This pipe carries melt water from the side of a freeze dryer's drain valve to the front of the cabinet, and lets air in by the same way when the trap is vented. Taking the valve's axis at the rear face of the front panel as datum, the valve body is 30 mm across with a 16 mm bore in which a spindle slides, and has a 9.6 mm hole in its left side 36.5 mm back; the 2 mm panel has a 10.5 mm hole 75 mm to the left at the same height, the fascia's surface lies about 39 mm forward there with a 36 mm opening, and a drain hose of 9 mm bore covers the pipe from 35 mm forward to its end. The cabinet's side is 101 mm left of the axis; water at up to 50 °C and 70% ethanol reach the pipe, and production is 200 units a year.

A single right-angle bend takes the water from the valve's side to the front. The pipe is 316 stainless steel, draw bent, because it is welded to the valve and stays wet. Tube of 9.5 × 1.2 mm enters the valve's hole with 0.1 mm of play and stretches the 9 mm hose enough to hold it on a plain end.

In the valve, the pipe stops 1 mm short of the bore. It goes 6 mm into the 7 mm wall, so it cannot touch the sliding spindle.

At the front it ends 56 mm ahead of the panel's rear face, about 17 mm beyond the fascia, so water falls clear and the hose has 21 mm of pipe to grip. The panel's hole surrounds the pipe with 0.5 mm to spare and steadies it when the hose is pulled sideways. The bend's 20 mm radius is just over twice the diameter and leaves long straights on both sides for the bender's clamp.

The part in OpenSCAD (millimetres):

```openscad
// Outlet pipe.

$fn = 96;

THICK = 2;
PANEL_FRONT = -3;
PANEL_BACK = PANEL_FRONT + THICK;
VALVE_X = -130;
PORT_PITCH = 75;
DRAIN_X = VALVE_X - PORT_PITCH;
STUB_END = -57;
OUTLET = [9.5, 1.2, 20]; // diameter, wall, bend radius
BORE_D = 16;
SIDE_Z = -36.5;
SIDE_Y = PANEL_BACK - SIDE_Z;
OUTLET_RUN = [VALVE_X - BORE_D / 2 - 1 - DRAIN_X, SIDE_Y - STUB_END]; // lengths along -x, then -y
eps = 0.01;

// A solid rod along -x that bends to -y, made longer by extra at both ends.
module rod(run, d, radius, extra = 0) {
    translate([extra, 0, 0])
        rotate([0, -90, 0])
            cylinder(d = d, h = run[0] - radius + extra + eps);

    translate([radius - run[0], -radius, 0])
        rotate([0, 0, 90])
            rotate_extrude(angle = 90)
                translate([radius, 0])
                    circle(d = d);

    translate([-run[0], -run[1] - extra, 0])
        rotate([-90, 0, 0])
            cylinder(d = d, h = run[1] - radius + extra + eps);
}

// A bent tube. Its origin is the middle of its end in the valve, 9 mm left of the
// valve's axis and 36.5 mm behind the panel's rear face; x points right, y back and z up.
module tube(run, d, wall, radius) {
    difference() {
        rod(run, d, radius);
        rod(run, d - 2 * wall, radius, extra = 1);
    }
}

tube(OUTLET_RUN, OUTLET[0], OUTLET[1], OUTLET[2]);
```
